- The diver's grip for screwing a regulator onto a cylinder valve, by hand only, often wet or gloved.
- It drives a threaded brass sleeve and must never slip round or along it. Heights are from the sleeve's lower end:
  - 0 to 1.8 mm: 20.4 mm across
  - 1.8 to 5.3 mm: knurled, 24.5 mm
  - 5.3 to 8.1 mm: 22.8 mm
  - from 11.3 mm: the valve thread, which must stay free
- Below the sleeve stands the regulator's fixed spigot, 23 mm across, ending at −0.2 mm. A rubber ring, 30 mm across, lies round it with its top at −4.2 mm. The wheel turns freely past both.
- Sea water, sun, knocks against cylinders.
- 5,000 a year.

Slipping is the main risk, so the wheel is moulded directly onto the sleeve in glass-filled nylon (PA6-GF30), which stands knocks and sea water.

- **Hold:** nylon fills the knurl against torque. It also closes in below the knurl to 20.4 mm and above it to 22.8 mm, so the wheel can't slide either way.
- **Grip:** 49.5 mm across, with twelve scallops about 9.5 mm wide and 1.5 mm deep. They stop 2.5 mm short of the upper rim, which leaves an edge to pull on. Their floors lean 4° so that they leave the mould.
- **Clearance:** the lower hole is 25 to 25.5 mm, at least 1 mm clear of the spigot all round. The underside ends at −3.7 mm, 0.5 mm above the rubber ring.
- **Shape:** a dish, open towards the valve, with a separate hub round the sleeve. This avoids a solid block of nylon that would sink and warp, and leaves the thread free.

The part in FreeCAD (millimetres):

```python
"""Handwheel. z runs towards the valve, and the sleeve's lower end is at z = 26.2."""

import math
import FreeCAD as App
import Part
from FreeCAD import Vector

SPIGOT_D = 23
NOSE_D = 20.4
SLEEVE_FOOT = 26.2
THREAD_CREST = 22.8
KNURL_D, KNURL, BAND_D, BAND_TOP = 24.5, (28, 31.5), THREAD_CREST, 34.3
WHEEL_D, WHEEL_CUP, WHEEL_TOP, WHEEL_RIM, WHEEL_FOOT = 49.5, 41, 41, 28.5, 22.5
SCALLOPS, SCALLOP_W, SCALLOP_TOP, SCALLOP_DEPTH = 12, 9.5, 38.5, 1.6


def turn(start, *steps):
    """Round steps along z from start: (diameter, end), or (diameter, end diameter, end) for a cone or chamfer."""
    corners = [(0, start)]
    for *diameters, end in steps:
        corners += [(diameters[0] / 2, corners[-1][1]), (diameters[-1] / 2, end)]
    points = [Vector(r, 0, z) for r, z in dict.fromkeys(corners + [(0, end)])]
    profile = Part.Face(Part.makePolygon(points + points[:1]))
    return profile.revolve(Vector(0, 0, 0), Vector(0, 0, 1), 360)


wheel = turn(WHEEL_FOOT, (32, 44, WHEEL_RIM), (WHEEL_D - 1.5, WHEEL_D, WHEEL_TOP))
wheel = wheel.cut(turn(SLEEVE_FOOT, (32, WHEEL_CUP - 1.2, WHEEL_RIM + 2.5), (WHEEL_CUP - 1.2, WHEEL_CUP, WHEEL_TOP)))
wheel = wheel.makeFillet(0.5, [e for e in wheel.Edges if e.BoundBox.ZMin > WHEEL_TOP - 0.01])
wheel = wheel.fuse(turn(SLEEVE_FOOT, (KNURL_D + 4, KNURL_D + 3, BAND_TOP - 0.5)))
wheel = wheel.cut(
    turn(WHEEL_FOOT, (SPIGOT_D + 2.5, SPIGOT_D + 2, SLEEVE_FOOT), (NOSE_D, KNURL[0]), (KNURL_D, KNURL[1]), (BAND_D, BAND_TOP))
)

foot = (SCALLOP_W + 0.4) / 2
head = foot - 14 / math.tan(math.radians(88.5))
outline = [Vector(0, y, z) for y, z in [(-foot, -14), (foot, -14), (head, 0), (-head, 0), (-foot, -14)]]
scallop = Part.Face(Part.makePolygon(outline)).extrude(Vector(4, 0, 0))
top_edges = [e for e in scallop.Edges if e.BoundBox.ZMin > -0.01 and e.BoundBox.YLength < 0.01]
scallop = scallop.makeFillet(3, top_edges)
scallop = scallop.rotated(Vector(0, 0, 0), Vector(0, 1, 0), 4)
scallop = scallop.translated(Vector(WHEEL_D / 2 - SCALLOP_DEPTH, 0, SCALLOP_TOP))
for k in range(SCALLOPS):
    wheel = wheel.cut(scallop.rotated(Vector(0, 0, 0), Vector(0, 0, 1), (k + 0.5) * 360 / SCALLOPS))

result = wheel.removeSplitter()
Part.show(result)
```
